Near the slow end of a servo's train, this wheel takes 1.2 N m at stall from a case-hardened pinion of 10 teeth, module 0.6, 20 degrees and profile shift 0.4, at 14.43 mm between centres. It must sit fast on a hardened pinion of its own with a root circle of 7.07 mm, whose stub can be ground, and it turns in grease inside a space 24.5 mm across and 3.5 mm high. Stripped teeth are the usual reason for returns, and 20,000 wheels are needed a year.

The centre distance gives 38 teeth with a shift of -0.4, and 23.5 mm over the tips, which leaves about 0.5 mm all round.

The tooth force is 1,200 / 11.4 = 105 N on a face of 2.5 mm. With so small a driving pinion I estimate the flank pressure at well over 1,000 MPa, too much for brass. The wheel is C45 steel, turned, hobbed and induction-hardened at the teeth.

In a wheel this small the hardened zone also takes in the bore. A knurl can't bite into that, so the bore is ground after hardening to 6.9 mm, for a ground stub 0.04 mm larger. This diameter stays under the pinion's root circle, so the pinion's teeth can seat against the wheel's face.

The rest is a plain disc. Lead-ins of 0.2 mm at both ends of the bore start the press fit straight.

CAD program (CadQuery, mm):

```python
"""Third wheel."""

import math
import cadquery as cq

SHIFT = 0.4
BACKLASH = 0.02


class Gear:
    def __init__(self, module, teeth, shift, backlash=BACKLASH, pressure=20):
        self.module = module
        self.teeth = teeth
        self.shift = shift
        self.backlash = backlash
        self.pressure = pressure


WHEEL_3 = Gear(0.6, 38, -SHIFT)
FACE_3 = 2.5
EDGE = 0.2
STUB_3 = 6.9


def turned(profile):
    """A round body from its half section of (diameter, z) points."""
    return cq.Workplane("XZ").polyline([(d / 2, z) for d, z in profile]).close().revolve(360, (0, 0), (0, 1))


def tip_d(gear):
    return gear.module * (gear.teeth + 2 + 2 * gear.shift)


def root_d(gear):
    return gear.module * (gear.teeth - 2.5 + 2 * gear.shift)


def flanks(gear):
    """Each involute tooth's two flanks as points from root to tip; the first tooth points along +x."""
    angle = math.radians(gear.pressure)
    base = gear.module * gear.teeth * math.cos(angle) / 2
    involute = lambda a: math.tan(a) - a
    half = lambda r: (math.pi / 2 + 2 * gear.shift * math.tan(angle) - gear.backlash / gear.module) / gear.teeth + involute(angle) - involute(math.acos(min(base / r, 1)))
    root = root_d(gear) / 2
    foot = root + 0.4 * gear.module
    rounding = [(root, 0.28 * gear.module), (root + 0.12 * gear.module, 0.12 * gear.module)]  # the root's fillet: radius, and width added
    flank = [(r, half(r) + more / r) for r, more in rounding + [(foot + (tip_d(gear) / 2 - foot) * k / 3, 0) for k in range(4)]]
    at = lambda r, a: (r * math.cos(a), r * math.sin(a))
    return [[[at(r, math.tau * k / gear.teeth + side * a) for r, a in flank] for side in (-1, 1)] for k in range(gear.teeth)]


def between(a, b):
    """The point halfway from a to b on their circle about the origin."""
    x, y = a[0] + b[0], a[1] + b[1]
    scale = math.hypot(*a) / math.hypot(x, y)
    return (x * scale, y * scale)


def toothed(gear, z=0.0):
    """A gear's outline at height z."""
    teeth = flanks(gear)
    outline = cq.Workplane("XY", origin=(0, 0, z)).moveTo(*teeth[0][0][0])
    for (rising, falling), (following, _) in zip(teeth, teeth[1:] + teeth[:1]):
        outline = (
            outline.spline(rising)
            .threePointArc(between(rising[-1], falling[-1]), falling[-1])
            .spline(falling[::-1])
            .threePointArc(between(falling[0], following[0]), following[0])
        )
    return outline.close()


def bore_with_lead(diameter, length):
    return turned([(0, 0), (diameter + 2 * EDGE, 0), (diameter, EDGE), (diameter, length - EDGE), (diameter + 2 * EDGE, length), (0, length)])


gear = WHEEL_3
face = FACE_3
bore = STUB_3

result = toothed(gear).extrude(face).cut(bore_with_lead(bore, face))
```
